- Closes the screw pockets under the elbow of a robot arm, so that dirt stays out and the underside wipes clean.
- Datum: elbow axis and the flat, downward-facing seat around it.
- The seat is 92 mm across and runs into an R2 fillet.
- Twelve M3 cap screws lie in 6.5 mm counterbores on an 84 mm circle. Their heads are below the seat's surface, and all pockets must be covered.
- Three M3 threads, 5.5 mm deep, on a 70 mm circle at 60°, 180° and 300°.
- The recess is only 4 mm deep at its shallow edge, near the arm's tip.
- No working load. Indoor air, some grease, hand cleaning.
- 1,500 a year.

The pockets reach out to 84 + 6.5 = 90.5 mm, and the flat seat ends at 92 mm. A 92 mm disc covers every pocket with 0.75 mm to spare all round and ends just where the fillet begins. The 0.2 mm of play round its screws and about 0.1 mm of powder can carry its edge 0.3 mm onto the fillet, but an R2 fillet has risen only 0.02 mm there, so the disc still lies close.

Nothing loads it, so plain DC01 sheet is enough. At 1.5 mm it lies well within the 4 mm recess at the shallow edge. It is laser cut with its three holes in one pass and needs no tool of its own. Tumbling takes off the burr, and powder coating protects it against grease and cleaning.

The holes are 3.4 mm for M3 button-head screws. A 6 mm screw puts 4.5 mm into the 5.5 mm of thread, so it clamps the cap before it bottoms. The disc is flat and the same on both faces, so it cannot be fitted the wrong way up.

CAD program (build123d, mm):

```python
"""Elbow cap."""

import math
from build123d import *

CLEAR = {3: 3.4, 4: 4.5, 5: 5.5, 6: 6.6, 8: 9}
CAP_D = 92
CAP_THICK = 1.5
CAP_SCREWS = 70
UP = (Align.CENTER, Align.CENTER, Align.MIN)


def polar(r, angle, about=(0, 0)):
    return about[0] + r * math.cos(math.radians(angle)), about[1] + r * math.sin(math.radians(angle))


def circle_of(d, count, start=0, about=(0, 0)):
    return [polar(d / 2, start + 360 * k / count, about) for k in range(count)]


CAP_SPOTS = circle_of(CAP_SCREWS, 3, 60)

with BuildPart() as cap:
    Cylinder(CAP_D / 2, CAP_THICK, align=UP)
    with Locations(*CAP_SPOTS):
        Hole(CLEAR[3] / 2)

result = cap.part
```
